- Carries an optical read head under a spinning glass disc at the back of a motor. Datum: the bracket's pad face, z rearward; angles from the cable side.
- Bracket: 16 mm register, true to the shaft, 2 mm deep to the bearing. M2 screws with 4 mm heads, 14.8 mm out at 90° and 270°. On the same face stand an earth screw with its washer, 6 mm across and up to z 3.3, 13.4 mm out at 30°, and two 5 mm screw heads up to z 2.1, 12.4 mm out at 145° and 325°.
- Detector board: 12 mm wide, underside at z 5, on the 180° side. Its two 1.2 mm holes lie 7.8 mm out, 4.4 mm either side; it is shifted up to 0.15 mm each way, then bonded.
- Hub: 8.4 mm neck, 12 mm flange from z 6. Disc: 24 mm, from z 7.5.
- Dust ring: 25 mm inside, 27 mm outside, stands at z 5. Two 2.2 mm screws for plastics hold it, 14.6 mm out at 120° and 300°, ending at z -0.2.
- Allow 100 °C. No play to the register.
- 50,000 a year.

The read head may not move once it has been set, warm or cold. PPS with 40 % glass takes up little moisture and keeps its size at 100 °C, and it moulds in one shot.

- The pilot is 15.7 mm with six small ribs that reach 16.08 mm. They crush slightly in the 16 mm register and centre the part without play. A moulding of this size spreads by about ±0.03 mm and a register bored to H7 may measure 16.018 mm, so ribs that reached only 16.02 mm would leave a small part 0.03 mm of play; at 16.08 mm the grip is 0.03 to 0.11 mm. The pilot stops 0.2 mm short of the bearing.
- A 1.5 mm deck carries the board. Two 0.9 mm pegs in the 1.2 mm holes give the 0.15 mm of adjustment.
- The deck's hole is 9.4 mm, 0.5 mm clear of the hub's neck.
- The M2 screw heads' inner edges lie 12.8 mm out, beyond the disc's 12 mm radius, so a driver never passes over the glass.
- Two ears, 5 mm deep with pilot holes, take the dust ring's screws.
- Low arcs, 24.8 mm across, centre that ring.

The part in build123d (millimetres):

```python
"""Encoder housing. Deck, sleeve, legs and ears. Ribs centre its pilot without play in the register that is bored with the bearing seat; its screws lie outside the disc.

The bracket's pad face, z 0 in the brief, lies at z 69.5 here; +x points to the cable side.
"""

from math import radians, tan
from build123d import *

PRESS = 0.08  # the ribs still grip when the moulding is small and the register wide
DRAFT = 1.5
PIN_DRAFT = 0.5
CLEAR = {2: 2.4, 2.5: 2.9, 3: 3.4}
REAR_BOSS_Z = 69.5
REGISTER_D = 16
DECK_Z, DECK_T, DECK_D, RIM_H = 74.5, 1.5, 27, 0.8
DECK_HOLE, SLEEVE_D, SLEEVE_ID, SLEEVE_Z, CRUSH_RIBS, CRUSH_RIB = 9.4, 16.8, 13.6, 67.7, 6, (0.8, 0.15)
LEG_R, LEG_ANGLE, LEG_W, LEG_WALL, WELL_D = 14.8, 90, 4.8, 1.1, 4.4
EAR_R, EAR_ANGLE, EAR_D, TAPPING_PILOT = 14.6, 120, 4.6, 1.75
DETECTOR_PLAY = 0.3
DETECTOR_W = 12
DETECTOR_PEG = (7.8, 4.4)
DETECTOR_HOLE = 1.2
HOLDER_ID = 25
MIN_Z = (Align.CENTER, Align.CENTER, Align.MIN)


def level(z):
    return Plane.XY.offset(z)


def half_section(points):
    """The face that revolves about z, from (diameter, z) corners."""
    with BuildSketch(Plane.XZ) as sketch:
        with BuildLine():
            Polyline([(d / 2, z) for d, z in points], close=True)
        make_face()
    return sketch.sketch


def cone(d, z0, z1, draft=DRAFT):
    """Half section of a boss or core pin that is d across at z0 and narrows toward z1."""
    return half_section([(0, z0), (d, z0), (d - 2 * abs(z1 - z0) * tan(radians(draft)), z1), (0, z1)])


def turned(section):
    """A solid of revolution about z, to be placed and added or cut."""
    with BuildPart() as solid:
        revolve(section, Axis.Z)
    return solid.part


DETECTOR_PEGS = [(-DETECTOR_PEG[0], way * DETECTOR_PEG[1]) for way in (-1, 1)]
WELL_Z = REAR_BOSS_Z + DECK_T


def housing_holes():
    """The deck's hole, each leg's pocket, screw bay and screw hole, and the pilot holes of the two ears."""
    bay, top = LEG_R - WELL_D / 2, DECK_Z + RIM_H
    with BuildPart() as holes:
        revolve(cone(DECK_HOLE, DECK_Z, DECK_Z - DECK_T, DRAFT), Axis.Z)
        with BuildSketch(level(WELL_Z)):
            with PolarLocations(bay + WELL_D, 2, LEG_ANGLE):
                Rectangle(2 * WELL_D, LEG_W + 0.4)
            with PolarLocations((SLEEVE_D / 2 + bay - LEG_WALL) / 2, 2, LEG_ANGLE):
                RectangleRounded(bay - LEG_WALL - SLEEVE_D / 2, LEG_W - 2 * LEG_WALL, 0.5)
        extrude(amount=top - WELL_Z, taper=-1)
        with PolarLocations(LEG_R, 2, LEG_ANGLE):
            add(turned(cone(CLEAR[2], WELL_Z, REAR_BOSS_Z, 1)))
        with PolarLocations(EAR_R, 2, EAR_ANGLE):
            add(turned(cone(TAPPING_PILOT + 0.05, DECK_Z, REAR_BOSS_Z, PIN_DRAFT)))
    return holes.part


under, rim, foot = DECK_Z - DECK_T, HOLDER_ID - 0.2, REAR_BOSS_Z
with BuildPart() as housing:
    revolve(cone(DECK_D, DECK_Z, under), Axis.Z)
    revolve(cone(SLEEVE_D, under, foot, 1), Axis.Z)
    revolve(cone(REGISTER_D - 2 * CRUSH_RIB[1], foot, SLEEVE_Z, 1), Axis.Z)
    with BuildSketch(level(SLEEVE_Z)):
        with PolarLocations((REGISTER_D + PRESS - CRUSH_RIB[0]) / 2, CRUSH_RIBS):
            Circle(CRUSH_RIB[0] / 2)
    extrude(amount=foot - SLEEVE_Z)
    with BuildSketch(level(under)):
        SlotCenterToCenter(2 * LEG_R, LEG_W, rotation=LEG_ANGLE)
    extrude(amount=under - foot, dir=(0, 0, -1), taper=1)
    revolve(cone(SLEEVE_ID, SLEEVE_Z, under, 1), Axis.Z, mode=Mode.SUBTRACT)
    with PolarLocations(EAR_R, 2, EAR_ANGLE):
        add(turned(cone(EAR_D, DECK_Z, foot, 1)))
    with BuildSketch(level(DECK_Z)):  # four arcs centre the dust ring
        Circle(rim / 2)
        Circle(rim / 2 - 1, mode=Mode.SUBTRACT)
        Rectangle(DECK_D, DETECTOR_W + 0.4, mode=Mode.SUBTRACT)
        Rectangle(DECK_D, LEG_W + 2, rotation=LEG_ANGLE, mode=Mode.SUBTRACT)
    extrude(amount=RIM_H)
    with Locations(*[(x, y, DECK_Z) for x, y in DETECTOR_PEGS]):
        Cylinder((DETECTOR_HOLE - DETECTOR_PLAY) / 2, RIM_H, align=MIN_Z)
    add(housing_holes(), mode=Mode.SUBTRACT)

result = housing.part
```
